A tester kneels on this platform, which carries the body's weight into a powered prosthesis below. Datum: the top centre of the post under it, x forward.

- Post: 27.95 mm across, up to 90 mm of it usable, with an M6 cross bolt 59 mm below the datum. It must sit without play.
- Two upright tubes, 22 mm, at x = 80, y = ±38. Their ends are 47 mm below the datum, with M5 cross bolts 37 mm below.
- A kneeling pad, 280 × 120 mm, from x = -221 to 59, underside 11 mm above the datum; it must not slide.
- A 38 mm calf strap at x = -161, held on each side by two 2.9 mm tapping screws 24 mm apart, 1 mm above the datum.
- Loads: 800 N down, up to 148 N·m at the post.
- Light, smooth to the skin; 5 a year.

Five a year pays for no mould, and a welded tray would need brackets for post, tubes and strap. Powder-printed PA12 gives all of them in one piece, and ribs cost nothing extra.

The shell is 324 mm long and 130 mm wide, with a 3 mm skirt. The pad is glued into an 8 mm deep tray, whose rim alone would let it slide 5 mm along and 4 mm across. Under the 3.5 mm deck a lattice of 2.5 mm ribs is deepest at the post, where the bending gathers.

The post's socket is 42 mm outside and 70 mm long. Over the 65 mm that bear, 148 N·m presses the nylon with 6 × 148,000 / (28 × 65²) = 7.5 MPa at its ends, far below its strength. Printed bores vary, so this one is drilled to 28 mm. The program draws it at 27 mm for the print, so the drill takes 0.5 mm a side; a bore printed at 28 mm would leave it nothing sure to cut. A 34 mm slit lets the cross bolt draw it shut on the post.

The uprights stand in 34 mm wide footings with 0.4 mm of play, on a 4 mm floor.

CAD program (build123d, mm):

```python
"""Knee platform. Its rim is z = 0; the brief's datum, the post's top centre, lies at x = 15, z = -19."""

from build123d import *

CLEAR = {2.5: 2.9, 3: 3.4, 4: 4.5, 5: 5.5, 6: 6.6}
PYRAMID_TOP = 22.5
PYRAMID_GAP = 1.5
UPPER_YOKE_L = 32
WEB_T = 3
PYLON_FROM, PYLON_L = UPPER_YOKE_L + WEB_T, 285
PYLON_TO = PYLON_FROM + PYLON_L
PYRAMID_FACE = PYLON_TO + WEB_T + PYRAMID_GAP + PYRAMID_TOP
COUPLING_T = 10
POST_X = 15
POST_L = 105
POST_BORE = 20
POST_AT = PYRAMID_FACE + COUPLING_T
POST_BOLT_AT, POST_BOLT_HOLE = 403, 6.1
PLATFORM_AT = 481
PLATFORM_X, PLATFORM_W, PLATFORM_R = (-212, 112), 130, (22, 26)
SKIRT_H, SKIRT_T, DECK_AT, DECK_T = 43, 3, -8, 3.5
RIB_T, RIB_PITCH, RIB_END = 2.5, 56, 76  # the lattice under the deck
BELLY = [(-212, -56), (-190, -60), (-120, -60), (-20, -74), (50, -74), (RIB_END, -68)]
BELLY_W = 60
POST_SOCKET_D, POST_SOCKET_BORE, POST_SOCKET_AF, POST_SOCKET_END = 42, 28, 40, -89
POST_SOCKET_L = POST_AT + POST_L - PLATFORM_AT - POST_SOCKET_END
POST_STOCK = 1  # the socket is printed so much narrower, and drilled out to its bore
POST_RELIEF = (29, 5)  # diameter and length, where the drill runs out
POST_SLIT = (1.5, 34)  # width and length; the cross bolt draws the socket shut on the post
UPRIGHT_X, UPRIGHT_Y = 95, 38
FOOTING_W, FOOTING_END, FOOTING_FLOOR, FOOTING_BOLT = 34, -70, 4, -56
RAIL = (-112, 30, -36, -27, 5)  # from x, to x, from z, to z, proud
VENTS = (-96, 18, 7)  # shallow slots above the rail: first x, pitch, count
BOSS = (62, -23, 22, 3)  # x, z, diameter, proud
STRAP_X = -146
KEEPER_AT = -18
KEEPER_SCREWS = 24
UPRIGHT_D = 22
PRINT_PLAY = 0.4
CUT = Mode.SUBTRACT
FROM_BASE = (Align.CENTER, Align.CENTER, Align.MIN)


def block(x0, x1, y0, y1, z0, z1, mode=Mode.ADD):
    with Locations(((x0 + x1) / 2, (y0 + y1) / 2, (z0 + z1) / 2)):
        Box(abs(x1 - x0), abs(y1 - y0), abs(z1 - z0), mode=mode)


def rod(d, at, along, length, mode=Mode.ADD):
    with Locations(Plane(at, z_dir=along)):
        Cylinder(d / 2, length, align=FROM_BASE, mode=mode)


def disc(d, z0, z1, at=(0, 0), mode=Mode.ADD):
    rod(d, (*at, z0), (0, 0, z1 - z0), abs(z1 - z0), mode)


def hole(d, at, along, depth):
    rod(d, at, along, depth, CUT)


def outline(points, plane=Plane.XY):
    """A face from corners (x, y) or (x, y, radius)."""
    with BuildSketch(plane) as face:
        with BuildLine():
            Polyline([p[:2] for p in points], close=True)
        make_face()
        for p in points:
            if len(p) > 2 and p[2]:
                fillet(face.vertices().sort_by_distance((*p[:2], 0))[0], p[2])
    return face.sketch


def platform_outline(inset=0):
    (x0, x1), w, (rear, front) = PLATFORM_X, PLATFORM_W / 2 - inset, PLATFORM_R
    return [(x1 - inset, -w, front - inset), (x1 - inset, w, front - inset), (x0 + inset, w, rear - inset), (x0 + inset, -w, rear - inset)]


def platform_ribs():
    """A lattice under the deck, deepest at the post."""
    w, under = PLATFORM_W / 2, DECK_AT - DECK_T
    with BuildPart() as ribs:
        with BuildSketch(Plane.XY.offset(under)):
            with Locations(*[(POST_X + k * RIB_PITCH, 0) for k in range(-5, 2)]):
                for angle in (45, -45):
                    Rectangle(2 * PLATFORM_W, RIB_T, rotation=angle)
            with GridLocations(0, RIB_PITCH / 2, 1, 3):
                Rectangle(-3 * PLATFORM_X[0], RIB_T)
            with Locations((RIB_END - RIB_T / 2, 0)):
                Rectangle(RIB_T, PLATFORM_W)
            add(outline(platform_outline(1)), mode=Mode.INTERSECT)
        extrude(amount=POST_SOCKET_END)
        extrude(outline([*BELLY, (RIB_END, 0), (BELLY[0][0], 0)], Plane.XZ), w, both=True, mode=Mode.INTERSECT)
        half = [(BELLY_W / 2, -75), (w, 1 - SKIRT_H), (w, 0)]
        extrude(outline([*half, *((-y, z) for y, z in half[::-1])], Plane.YZ), -PLATFORM_X[0], both=True, mode=Mode.INTERSECT)
    return ribs.part


w, under = PLATFORM_W / 2, DECK_AT - DECK_T
post_top, post_bolt = POST_SOCKET_END + POST_SOCKET_L, POST_BOLT_AT - PLATFORM_AT
with BuildPart() as platform:
    extrude(outline(platform_outline()), -SKIRT_H)
    fillet(platform.edges().group_by(Axis.Z)[-1], 1.5)
    extrude(outline(platform_outline(SKIRT_T), Plane.XY.offset(under)), -SKIRT_H, mode=CUT)
    x0, w0 = PLATFORM_X[0] + SKIRT_T, w - SKIRT_T
    tray = [(RIB_END, -w0, 4), (RIB_END, w0, 4), (x0, w0, PLATFORM_R[0] - SKIRT_T), (x0, -w0, PLATFORM_R[0] - SKIRT_T)]
    extrude(outline(tray), DECK_AT, mode=CUT)
    add(platform_ribs())
    disc(POST_SOCKET_D, under, POST_SOCKET_END, (POST_X, 0))
    for side in (1, -1):
        y = side * UPRIGHT_Y
        half = FOOTING_W / 2
        footing = [(UPRIGHT_X + a * (half - 0.5), y + b * half, 9) for a, b in ((1, -1), (1, 1), (-1, 1), (-1, -1))]
        extrude(outline(footing, Plane.XY.offset(under)), FOOTING_END - under)
        block(RIB_END - RIB_T, UPRIGHT_X, y - 2 * RIB_T, y + 2 * RIB_T, under, FOOTING_BOLT - 6)
        disc(UPRIGHT_D + PRINT_PLAY, 0, FOOTING_END + FOOTING_FLOOR, (UPRIGHT_X, y), CUT)
        with Locations((UPRIGHT_X, y, -1)):
            Cone(UPRIGHT_D / 2, UPRIGHT_D / 2 + 1, 1, align=FROM_BASE, mode=CUT)
        hole(CLEAR[5], (UPRIGHT_X, y - half, FOOTING_BOLT), (0, 1, 0), FOOTING_W)
        rail_x0, rail_x1, low, high, proud = RAIL
        rail = [(rail_x0, side * (w - 1)), (rail_x0, side * w), (rail_x0 + 8, side * (w + proud), 4), (rail_x1 - 8, side * (w + proud), 4), (rail_x1, side * w), (rail_x1, side * (w - 1))]
        extrude(outline(rail, Plane.XY.offset(low)), high - low, dir=(0, 0, 1))
        for k in range(VENTS[2]):
            block(VENTS[0] + k * VENTS[1], VENTS[0] + k * VENTS[1] + 4, side * (w - 1.2), side * w, -21, -7, CUT)
        x, z, d, proud = BOSS
        rod(d, (x, side * (w - 1), z), (0, side, 0), proud + 1)
        hole(d / 2, (x, side * (w + proud), z), (0, -side, 0), proud)
        for x in (STRAP_X - KEEPER_SCREWS / 2, STRAP_X + KEEPER_SCREWS / 2):
            rod(8, (x, side * (w - 1), KEEPER_AT), (0, -side, 0), 11)
            hole(2.4, (x, side * w, KEEPER_AT), (0, -side, 0), 10.5)
        hole(20, (POST_X, side * POST_SOCKET_AF / 2, post_bolt), (0, side, 0), w)
    disc(POST_SOCKET_BORE - POST_STOCK, post_top, POST_SOCKET_END, (POST_X, 0), CUT)
    disc(POST_RELIEF[0], post_top, post_top - POST_RELIEF[1], (POST_X, 0), CUT)
    disc(POST_BORE - 2, post_top, under, (POST_X, 0), CUT)
    with Locations((POST_X, 0, POST_SOCKET_END)):
        Cone(POST_SOCKET_BORE / 2 + 1, POST_SOCKET_BORE / 2, 1, align=FROM_BASE, mode=CUT)
    hole(POST_BOLT_HOLE, (POST_X, -w, post_bolt), (0, 1, 0), PLATFORM_W)
    slit, slit_l = POST_SLIT
    with BuildSketch(Plane.YZ.offset(POST_X)):
        with Locations((0, POST_SOCKET_END)):
            SlotOverall(2 * slit_l, slit, rotation=90)
    extrude(amount=POST_SOCKET_D / 2 + 4, both=True, mode=CUT)
    for side in (1, -1):
        block(POST_X + side * (POST_SOCKET_D / 2), POST_X + side * (POST_SOCKET_D / 2 + 4), -RIB_T, RIB_T, POST_SOCKET_END, POST_SOCKET_END + slit_l, CUT)

result = platform.part
```
